Each engine of a six-rotor drone stands on two of these brackets, which grip the top of the arm tube. Datum: the arm's axis, at the bracket's mid-plane; y across, z up.

- The arm is a 90 mm tube. A separate cap closes round its lower half, drawn up by M5 screws from below at y ±51.
- Two rubber isolators, 25 mm across with M6 studs 22 mm long, stand at y ±75 with their undersides at z 83.
- The rotor lifts 430 N, shared by four isolators; the engine also shakes.
- The bracket must not turn on the tube: a 4 x 8 mm spring pin enters the arm's top.
- An ignition box bolts to each side, on faces at y ±57, by M4 screws at z 30.
- A thin end cover bolts to the outboard face with M4 screws at y ±42, z 40.
- Outdoors, with petrol and spray. Make 720 a year.

Thrust gives 430 / 4 = 108 N on each isolator, 75 mm from the arm's axis. That bends the ears by only a few MPa, so threads and seats set the sizes, and most of the strength is left for the engine's shaking.

The outline is milled from 6061 flat bar 16 mm thick. This leaves 5 mm of metal on each side of an M6 thread. The ears are 17 mm deep there, so the stud holds over nearly three diameters.

Over the tube the bracket dips to z 50, which leaves 5 mm above the arm: enough for the pin's hole, without dead weight. Each half stops 0.5 mm short of the arm's centre, so the screws squeeze the tube before the faces meet.

A slot 9.5 mm wide and 14 mm deep lightens each ear and leaves a 2 mm floor. The holes in the edges are drilled and tapped in a jig, and the part is powder coated with its fits masked.

The model, in FreeCAD:

```python
"""Saddle."""

import math
import FreeCAD as App
import Part
from FreeCAD import Vector

X, Y, Z = Vector(1, 0, 0), Vector(0, 1, 0), Vector(0, 0, 1)
SIDES = (1, -1)
PITCH = {3: 0.5, 4: 0.7, 5: 0.8, 6: 1, 8: 1.25, 10: 1.5}  # ISO 261 coarse
ARM_D = 90
CLOCK_PIN = (4, 8)
SPLIT = 0.5  # each half of a clamp stops short of the tube's centre
ROOT_BOLT = 51
MOUNT = 75  # isolators on a square of twice this
SADDLE_T, SADDLE_W, SADDLE_TOP, EAR_UNDER, EAR_END, SCOOP = 16, 114, 83, 66, 87, 50
COVER_SCREW = (42, 36)
IGNITION_Z = 30


def tan(a):
    return math.tan(math.radians(a))


def rod(d, a, b):
    return Part.makeCylinder(d / 2, (b - a).Length, a, b - a)


def drilled(d, at, along, depth):
    return [rod(d, at - along * 3, at + along * depth)]


def tapped(d, at, along, depth, through=False):
    tools = drilled(d, at, along, depth)
    if not through:
        drill, deep = pilot(d, depth)
        bottom = at + along * deep
        tools.append(rod(drill, at, bottom))
        tools.append(Part.makeCone(drill / 2, 0, drill / 2 / tan(59), bottom, along))
    return tools


def pilot(d, depth):
    """Diameter and full depth of the drill that goes first."""
    return d - PITCH[d], depth + 2 * PITCH[d]


def across(y, z):
    return Vector(-SADDLE_T / 2, y, z)


def outline(points):
    """A face through corners (x, y) or (x, y, radius)."""
    corners, edges = [], []
    for k, p in enumerate(points):
        here, r = across(*p[:2]), p[2] if len(p) > 2 else 0
        back, on = ((across(*points[j % len(points)][:2]) - here).normalize() for j in (k - 1, k + 1))
        half = back.getAngle(on) / 2
        reach = r / math.tan(half)
        middle = here + (back + on).normalize() * (r / math.sin(half) - r) if r else None
        corners.append((here + back * reach, middle, here + on * reach))
    for (start, middle, end), following in zip(corners, corners[1:] + corners[:1]):
        if middle is not None:
            edges.append(Part.Arc(start, middle, end).toShape())
        if (following[0] - end).Length > 1e-6:
            edges.append(Part.LineSegment(end, following[0]).toShape())
    return Part.Face(Part.Wire(edges))


def both_sides(half):
    """The corners of an outline that is symmetric about its y axis."""
    return [*half, *((-p[0], *p[1:]) for p in reversed(half) if p[0])]


def slot(middle, end, width, side):
    middle, end = across(side * middle[0], middle[1]), across(side * end[0], end[1])
    start = middle * 2 - end
    along = (end - start).normalize() * (width / 2)
    out = X.cross(along)
    return Part.Face(Part.Wire([
        Part.LineSegment(start + out, end + out).toShape(),
        Part.Arc(end + out, end + along, end - out).toShape(),
        Part.LineSegment(end - out, start - out).toShape(),
        Part.Arc(start - out, start - along, start + out).toShape()]))


SADDLE_HOLES = [hole for s in SIDES for hole in (
    tapped(5, Vector(0, s * ROOT_BOLT, SPLIT), Z, 12),
    tapped(6, Vector(0, s * MOUNT, SADDLE_TOP), -Z, SADDLE_TOP - EAR_UNDER, True),
    tapped(4, Vector(0, s * SADDLE_W / 2, IGNITION_Z), Y * -s, 8),
    tapped(4, Vector(SADDLE_T / 2, s * COVER_SCREW[0], COVER_SCREW[1] + 4 + 0), -X, SADDLE_T, True))]
SADDLE_HOLES.append(drilled(CLOCK_PIN[0], Vector(0, 0, SCOOP), -Z, SCOOP - ARM_D / 2 + 0.5))
SADDLE_POCKET, SADDLE_FLOOR = ((56, 61), (64, 74), 9.5), 2  # middle, end and width of a slot in the inboard face of each ear

half = [(SADDLE_W / 2, SPLIT), (SADDLE_W / 2, SCOOP, 7), (MOUNT - 8, EAR_UNDER, 7), (EAR_END, EAR_UNDER, 3), (EAR_END, SADDLE_TOP, 1.5), (MOUNT - 14, SADDLE_TOP, 2), (38, SCOOP, 12)]
part = outline(both_sides(half)).extrude(X * SADDLE_T)
part = part.cut(rod(ARM_D, Vector(SADDLE_T, 0, 0), Vector(-SADDLE_T, 0, 0)))
for s in SIDES:
    part = part.cut(slot(*SADDLE_POCKET, s).extrude(X * (SADDLE_T - SADDLE_FLOOR)))
for hole in SADDLE_HOLES:
    for tool in hole:
        part = part.cut(tool)

result = part.removeSplitter()
Part.show(result)
```
